One bracket holds the panel connectors and the torch cable of a welding head. Datum: centre of the post that it stands on, with x and y in the post's top face.

- Post: two M5 bolts, 11 mm either side of the centre. The bracket is fitted in one of two directions, 140° apart, depending on the head.
- Two panel connectors side by side at x -24 and 11: 23.4 mm holes, 28.6 mm square flanges, four M3 screws on a 23 mm square. They stand above the plate, beyond y -68. Their outer ends should point about 20 to 25° down toward the pipe. Each may be pulled sideways with 30 N, 80 mm from the panel.
- Torch cable clip: M6 screw at (20, -40), pulled with 100 N.

Wet, with spatter. 100 a year.

One bent sheet gives both faces: a flat plate on the post and an upturned flange for the connectors. Bent up by 67°, the flange points the connectors' outer ends 23° below the plate.

The flange is 71 mm wide, which leaves 3.7 mm beside the outer connector flanges, and 44 mm high. The connector centres lie 26 mm above the bend, so their flanges start clear of the curve. The weak section runs through the two large holes, where 24 mm of width is left. A pull of 30 N at 80 mm on one plug gives 2.4 N m, or 37 MPa in 4 mm sheet. That thickness also takes the M3 threads.

Two pairs of 5.5 mm post holes, 140° apart, let one bracket serve both heads; 2 mm of metal stays between neighbours. 5052 is chosen because it bends over a 6 mm radius without cracking. Post holes and connector threads are made in a jig.

CAD program (CadQuery, mm):

```python
"""Anchor bracket."""

import math
import cadquery as cq

CLEAR = {3: 3.4, 4: 4.5, 5: 5.5, 6: 6.6}
POST_SPAN = 22
ANCHOR_T = 4
ANCHOR_BEND = 67
ANCHOR_R = 6
ANCHOR_X, ANCHOR_Y, ANCHOR_FLANGE, ANCHOR_CORNER = (-42, 29), (-68, 20), 44, 10
CONNECTOR_X = (-24, 11)
CONNECTOR_UP = 26
CONNECTOR_HOLE = 23.4
CONNECTOR_SCREW = 11.5
FLANGE_HOLES = [(a * CONNECTOR_SCREW, b * CONNECTOR_SCREW) for a in (-1, 1) for b in (-1, 1)]
CLIP_AT = (20, -40)
ANCHOR_TURN = (0, 140)


def polar(radius, angle):
    return radius * math.cos(math.radians(angle)), radius * math.sin(math.radians(angle))


def middle(span):
    return (span[0] + span[1]) / 2


def length(span):
    return span[1] - span[0]


out_z, out_y = polar(1, ANCHOR_BEND)
ANCHOR_FACE = cq.Plane(
    origin=(0, ANCHOR_Y[0] - ANCHOR_R * out_y, ANCHOR_T + ANCHOR_R - ANCHOR_R * out_z),
    xDir=(1, 0, 0),
    normal=(0, out_y, out_z),
)


def connector_screws(x):
    return [(x + a, b - CONNECTOR_UP) for a, b in FLANGE_HOLES]


def anchor_holes():
    """A pair for each way that the bracket is turned."""
    return [polar(s * POST_SPAN / 2, 90 - turned) for turned in ANCHOR_TURN for s in (-1, 1)]


plate = (
    cq.Workplane("XY")
    .center(middle(ANCHOR_X), middle(ANCHOR_Y))
    .rect(length(ANCHOR_X), length(ANCHOR_Y))
    .extrude(ANCHOR_T)
    .edges("|Z and >Y")
    .fillet(ANCHOR_CORNER)
)
bend = (
    cq.Workplane("XZ", origin=(0, ANCHOR_Y[0], 0))
    .moveTo(middle(ANCHOR_X), ANCHOR_T / 2)
    .rect(length(ANCHOR_X), ANCHOR_T)
    .revolve(ANCHOR_BEND, (0, ANCHOR_T + ANCHOR_R), (-1, ANCHOR_T + ANCHOR_R))
)
flange = (
    cq.Workplane(ANCHOR_FACE)
    .moveTo(middle(ANCHOR_X), -ANCHOR_FLANGE / 2)
    .rect(length(ANCHOR_X), ANCHOR_FLANGE)
    .extrude(-ANCHOR_T)
)

bracket = (
    plate.union(bend)
    .union(flange)
    .copyWorkplane(cq.Workplane(ANCHOR_FACE))
    .pushPoints([(x, -CONNECTOR_UP) for x in CONNECTOR_X])
    .hole(CONNECTOR_HOLE, ANCHOR_T)
    .copyWorkplane(cq.Workplane(ANCHOR_FACE))
    .pushPoints([at for x in CONNECTOR_X for at in connector_screws(x)])
    .hole(3, ANCHOR_T)
    .copyWorkplane(cq.Workplane("XY", origin=(0, 0, ANCHOR_T)))
    .pushPoints(anchor_holes())
    .hole(CLEAR[5], ANCHOR_T)
    .copyWorkplane(cq.Workplane("XY", origin=(0, 0, ANCHOR_T)))
    .pushPoints([CLIP_AT])
    .hole(CLEAR[6], ANCHOR_T)
)

result = bracket
```
